A crank rod pushes this part along a bore, and it pushes a plunger stem in turn. Distances count from the cross pin's axis, forwards to the stem.

The guide bore is 34 mm, smooth cast aluminium, lubricated by splash. A slot about 10 mm wide along its upper side lets out the oil ahead of your part; the side load presses on the closed lower side. The stroke is 30 mm at 1,500 rpm. At full stroke a fixed washer stands 29 mm ahead of the pin axis. The push is 6.55 kN, and the rod's angle adds 1 kN sideways.

The rod's eye is 15 mm wide and 23 mm across, and swings 8.6° each way. Its pin is hardened, 11.94 mm in diameter and 30.5 mm long, and must not turn or wander in your part. The stem has a 20 mm shoulder 28 mm ahead, an 11.97 mm spigot 2 mm long, and an M8 thread that ends 14.5 mm behind the shoulder.

Oil and air must be able to pass from end to end. 6,000 are needed yearly.

An aluminium bore wants a partner of bearing metal, so I turn this from phosphor bronze bar. The outside is 33.95 mm, which gives 0.05 mm of play. At 44 mm long it spreads the side load to 0.7 MPa.

A pocket 28 x 16.4 mm and 29 mm deep takes the rod's eye from behind. The closed end is 15 mm thick and holds 11 mm of M8 thread, behind a 12 mm register, 4 mm deep, that centres the stem.

The pin's hole is reamed to 11.9 mm, 0.04 mm under the pin, so it is pressed in. Each cheek holds about 6 mm of it, at some 44 MPa. The round outside leaves only about one pin diameter from the hole's centre to the edge, which I accept.

Two 3 mm holes beside the stem's shoulder join the pocket to the front for oil and air. They only help the bore's slot: alone they would have to pass the oil at some 100 m/s.

The model, in CadQuery:

```python
"""Crosshead. Z runs forwards from its open rear end; the cross pin's axis lies at Z = 16."""

import cadquery as cq

PLAY, EDGE = 0.05, 0.5
M8 = (8, 1.25, 6.8)
GUIDE_D = 34
PIN_SEAT_D = 11.9
CROSSHEAD_LENGTH, CROSSHEAD_PIN, CROSSHEAD_POCKET, CROSSHEAD_VENT = 44, 16, (28, 16.4, 4.5, 29), (12.2, 3)
STEM_REGISTER = (12, 4)

height, width, radius, depth = CROSSHEAD_POCKET
pocket = cq.Workplane("XY").rect(height, width).extrude(depth).edges("|Z").fillet(radius)
pin_seat = (
    cq.Workplane("XZ", origin=(0, 0, CROSSHEAD_PIN))
    .circle(PIN_SEAT_D / 2)
    .extrude(GUIDE_D, both=True)
)

head = (
    cq.Workplane("XY")
    .circle((GUIDE_D - PLAY) / 2)
    .extrude(CROSSHEAD_LENGTH)
    .edges("%CIRCLE")
    .chamfer(EDGE)
    .cut(pocket)
    .faces(">Z")
    .workplane(origin=(0, 0, CROSSHEAD_LENGTH))
    .cboreHole(M8[0], *STEM_REGISTER)
    .pushPoints([(-CROSSHEAD_VENT[0], 0), (CROSSHEAD_VENT[0], 0)])
    .hole(CROSSHEAD_VENT[1])
    .cut(pin_seat)
)

result = head
```
